Two electrodes bring current through the floor of a soldering oven's chamber to a graphite heating element.

Heights are in mm from the floor's inner face, up positive.

- Current: up to 263 A, from a 42 V supply.
- Element: underside at 31, 9 mm hole, held by an M8 screw that enters 8.5 mm. It reaches 950 °C.
- A PEEK washer, 36 outside and 8 high, lies on the floor. An O-ring 26 x 2.5 in its top must seal against the electrode.
- A ceramic ring of 37 bore surrounds the washer up to 10.
- Insulating bush through the floor: 20.1 bore, down to -40.
- Below it come an M20 x 1.5 nut, a 5 mm copper terminal and a second nut, down to -65. The nuts are 10 high and 30 across flats.
- Cooling water enters at -70 by an R1/4 fitting, whose 7.5 mm dip tube ends at 0.
- Chamber: 0.065 mbar to 2.8 bar gauge, nitrogen or forming gas.
- 60 a year.

Between a 950 °C element and a plastic washer, the electrode must carry heat away as well as it carries current. Copper does both. It is the oxygen-free grade, because hydrogen in forming gas can make ordinary copper brittle when hot.

The 20 mm stem has an 11.8 mm water bore from below. At the nut's thread about 150 mm² of copper remain: 263 A / 150 mm² = 1.8 A/mm². The bore runs 75 mm up, level with the washer, so water cools the copper beside the seals. The dip tube has 2.1 mm round it for the return flow. About 4.7 mm of solid copper part the water from the M8 hole.

The head is 36 mm across. Its flat underside covers the O-ring, and it passes the ceramic ring with 0.5 mm to spare all round. Two flats, 30 mm apart, let the nuts' own spanner size hold it during tightening.

Everything but the flats is round, so it is turned from bar; the flats are milled.

The part in CadQuery (millimetres):

```python
"""Electrode. From the chamber's floor. Water rises in the stem to just under the head."""

import cadquery as cq

SIDES = (-1, 1)
G_QUARTER = (13.157, 1.337)
M8 = (8, 1.25)
M20_FINE = (20, 1.5)
QUARTER = G_QUARTER[0]
ENGAGE = 10
RUN_OUT, DRILL_POINT = 3, 0.3  # pitches drilled past a thread; the point's length in diameters
ROOM_H = 115
ELECTRODE_D = 20
WASHER_T = 8
ELECTRODE_HEAD = 36
ELECTRODE_FLATS = (30, 10)
ELECTRODE_STEM = 70
ELECTRODE_BORE = 75
ELECTRODE_TAP = 12
HEATER_Z = -84


def core(size):
    """The tap drill."""
    return round(size[0] - size[1] + 0.01, 1)


def drilled(z, way, d, depth):
    """Blind holes that end in the drill's point."""
    return (
        cq.Workplane("XZ")
        .polyline([
            (0, z),
            (d / 2, z),
            (d / 2, z + way * depth),
            (0, z + way * (depth + DRILL_POINT * d)),
        ])
        .close()
        .revolve(360, (0, 0), (0, 1))
    )


top, (flats, flats_h) = HEATER_Z + ROOM_H, ELECTRODE_FLATS

stem = (
    cq.Workplane("XY", origin=(0, 0, -ELECTRODE_STEM))
    .circle(ELECTRODE_D / 2)
    .extrude(ELECTRODE_STEM + WASHER_T)
    .faces("<Z")
    .chamfer(M20_FINE[1])
)
head = (
    cq.Workplane("XY", origin=(0, 0, WASHER_T))
    .circle(ELECTRODE_HEAD / 2)
    .extrude(top - WASHER_T)
)
side_cuts = (
    cq.Workplane("XY", origin=(0, 0, top))
    .pushPoints([(s * (flats / 2 + ELECTRODE_HEAD) / 2, 0) for s in SIDES])
    .rect(ELECTRODE_HEAD - flats / 2, 2 * ELECTRODE_HEAD)
    .extrude(-flats_h)
)

electrode = (
    stem.union(head)
    .cut(side_cuts)
    .faces(">Z").workplane(origin=(0, 0, top)).hole(M8[0], ELECTRODE_TAP)
    .faces("<Z").workplane(origin=(0, 0, -ELECTRODE_STEM)).hole(QUARTER, ENGAGE)
    .cut(drilled(top, -1, core(M8), ELECTRODE_TAP + RUN_OUT * M8[1]))
    .cut(drilled(-ELECTRODE_STEM, 1, core(G_QUARTER), ELECTRODE_BORE))
)

result = electrode
```
